We need the pulley that turns a small robot arm's base by cord. It sits on a standard servo's round horn; take the horn's upper face as zero. The horn is 29 mm across and 2 mm thick, with two 2.2 mm holes opposite each other at 8.5 mm radius. An M3 screw with a 5.6 mm head holds it at the centre and must stay reachable from above.

The cord is 0.8 mm braided line. Both strands leave toward the arm, parallel, 16.6 mm to either side of the axis and 3.2 mm above zero. Their guides leave a round space of 20.5 mm radius. The pulley turns 90 degrees each way from the middle, and one strand can pull 60 N. The cord must never slip, since nothing else measures the arm's angle. Indoor use, 20 a year.

Friction alone could slip, so each strand gets its own 1.6 mm hole from the groove up into a dish, where it is knotted. The holes lie 115 degrees to either side of the direction away from the arm. A strand then wraps 205 degrees at mid-travel and still 115 at the end, which takes part of the pull off the knot.

The groove's floor is 1.7 mm wide, so that two strands lie side by side. The rim is 38 mm across, 1.5 mm clear of the guides.

A lip reaches 0.6 mm down around the horn and centres the pulley. Two M2 bolts come up through the horn into nuts sunk in the dish, on 3.5 mm of plastic. A 9 mm hole passes the centre screw.

At 20 a year it is printed, in PETG for toughness near a warm servo, solid, and upside down so that the horn's seat lies on top. The groove flank that prints as an overhang is the more sloped one. The dish then opens on the bed: its floor, 29.4 mm across and 1.2 mm up, is too wide to bridge round the centre hole, so the dish and its nut pockets are printed on support, which is picked out afterwards.

The model, in FreeCAD:

```python
"""Drive pulley. z = 0 lies on the horn, whose rim centres it."""

import FreeCAD as App
import Part
from FreeCAD import Vector
from math import cos, radians, sin, sqrt

DOWN = Vector(0, 0, -1)
SIDES = (-1, 1)
M2_CLEAR = 2.3
M2_POCKET = 4.1  # across flats
HORN_D = 29
HORN_BOLT_R = 8.5
HORN_SCREW_WAY = 9
NUT_FLOOR = 3.5  # under the nuts that hold a piece to its horn
CORD_D = 0.8
CORD_R = 16.6
CORD_HOLE = 1.6
GROOVE_FLOOR, GROOVE_SLOPES = 1.7, (0.75, 0.3)  # the two strands lie side by side
PULLEY_R = 19
PULLEY_T = 6.4
PULLEY_PILOT = 0.6
PULLEY_ANCHOR = 115


def along(point, length, angle):
    return point[0] + length * cos(radians(angle)), point[1] + length * sin(radians(angle))


def outline(*corners):
    points = [Vector(x, 0, z) for x, z in corners]
    return Part.Face(Part.makePolygon(points + points[:1]))


def bore(d, depth, top=Vector(0, 0, 0)):
    return Part.makeCylinder(d / 2, depth, top, DOWN)


def nut_pocket(flats, depth, top, angle):
    corners = [Vector(*along(top, flats / sqrt(3), angle + 60 * k), top.z) for k in range(6)]
    return Part.Face(Part.makePolygon(corners + corners[:1])).extrude(DOWN * depth)


def cord_groove(rim, z):
    floor = CORD_R - CORD_D / 2
    low, high = z - GROOVE_FLOOR / 2, z + GROOVE_FLOOR / 2
    return [(rim, low - (rim - floor) * GROOVE_SLOPES[0]), (floor, low), (floor, high), (rim, high + (rim - floor) * GROOVE_SLOPES[1])]


def horn_holes(top, angle):
    """Way for the horn's centre screw, and two M2 bolts with their nuts."""
    holes = [bore(HORN_SCREW_WAY, top, Vector(0, 0, top))]
    for turn in (angle, angle + 180):
        bolt = Vector(*along((0, 0), HORN_BOLT_R, turn), top)
        holes.append(bore(M2_CLEAR, top, bolt))
        holes.append(nut_pocket(M2_POCKET, top - NUT_FLOOR, bolt, turn + 90))
    return holes


dish_r, dish_z, seat_r = PULLEY_R - 4.3, PULLEY_T - 1.2, HORN_D / 2 + 0.1
profile = outline((0, 0), (seat_r, 0), (seat_r + 0.2, -PULLEY_PILOT), (PULLEY_R, -PULLEY_PILOT), *cord_groove(PULLEY_R, PULLEY_T / 2),
                  (PULLEY_R, PULLEY_T), (dish_r, PULLEY_T), (dish_r, dish_z), (0, dish_z))
pulley = profile.revolve(Vector(0, 0, 0), Vector(0, 0, 1), 360)
for hole in horn_holes(dish_z, 0):
    pulley = pulley.cut(hole)

# each strand passes a hole of its own and is knotted in the dish
slant = App.Placement(Vector(CORD_R + CORD_D / 2, 0, PULLEY_T / 2 - 0.5), App.Rotation(Vector(0, 1, 0), 125))
for s in SIDES:
    anchor = App.Placement(Vector(0, 0, 0), App.Rotation(Vector(0, 0, 1), s * PULLEY_ANCHOR))
    pulley = pulley.cut(bore(CORD_HOLE, 6).transformed((anchor * slant).toMatrix()))

result = pulley.removeSplitter()
Part.show(result)
```
